A palletising robot stands on a welded pedestal, and this part joins the pedestal's legs to a concrete factory floor. Measured from the robot's vertical axis, four legs of 100 mm square tube stand at x = -390 and 235, y = ±250. Each has two upright gussets that run 170 mm outward from its outer faces. The robot can tip the pedestal in any direction with about 20 kN m, and twists it with up to 7.8 kN m. Robot, pedestal and load weigh 18 kN together. All of the part must lie within 800 mm of the axis in x and in y. Floors are dusty and sometimes wet; 1,500 are needed a year.

The part has to spread a tipping moment over the floor and give the legs something flat to be welded to. Mild steel plate does both, and laser cutting gives the outline and the holes in one step.

I make it 1,350 x 1,400 mm and 15 mm thick, with twelve 22 mm holes for M20 anchors near the rim, clear of the gussets. If the plate tips about its rear edge and its weight is ignored, the front anchors pull 20 x 1.22 / 7.9 = 3.1 kN each, which is little for M20. A corner anchor lies about 320 mm from the nearest gusset's toe. Even if only a strip 300 mm wide carried it, the plate would see 3,100 x 320 / 11,250 = 88 MPa.

The corners have a 20 mm radius and the upper edge is broken by 0.5 mm, since feet and hands meet them. The plate is painted after welding.

CAD program (CadQuery, mm):

```python
"""Floor plate."""

import cadquery as cq

EDGE = 0.5
CLEAR = {4: 4.5, 6: 6.6, 8: 9, 10: 11, 12: 13.5, 16: 17.5, 20: 22}
FLOOR_PLATE = 15
FLOOR_X = (-700, 650)
FLOOR_Y = 700
ANCHORS = [(x, y) for x in (-620, -230, 160, 520) for y in (-615, 615)] + [(x, y) for x in (-620, 520) for y in (-185, 185)]

dressed = True

plate = (
    cq.Workplane("XY")
    .center(sum(FLOOR_X) / 2, 0)
    .rect(FLOOR_X[1] - FLOOR_X[0], 2 * FLOOR_Y)
    .extrude(FLOOR_PLATE)
    .edges("|Z")
    .fillet(20)
)
if dressed:
    plate = plate.faces(">Z").edges().chamfer(EDGE)

bores = cq.Workplane("XY").pushPoints(ANCHORS).circle(CLEAR[20] / 2).extrude(FLOOR_PLATE)
plate = plate.cut(bores)

result = plate
```
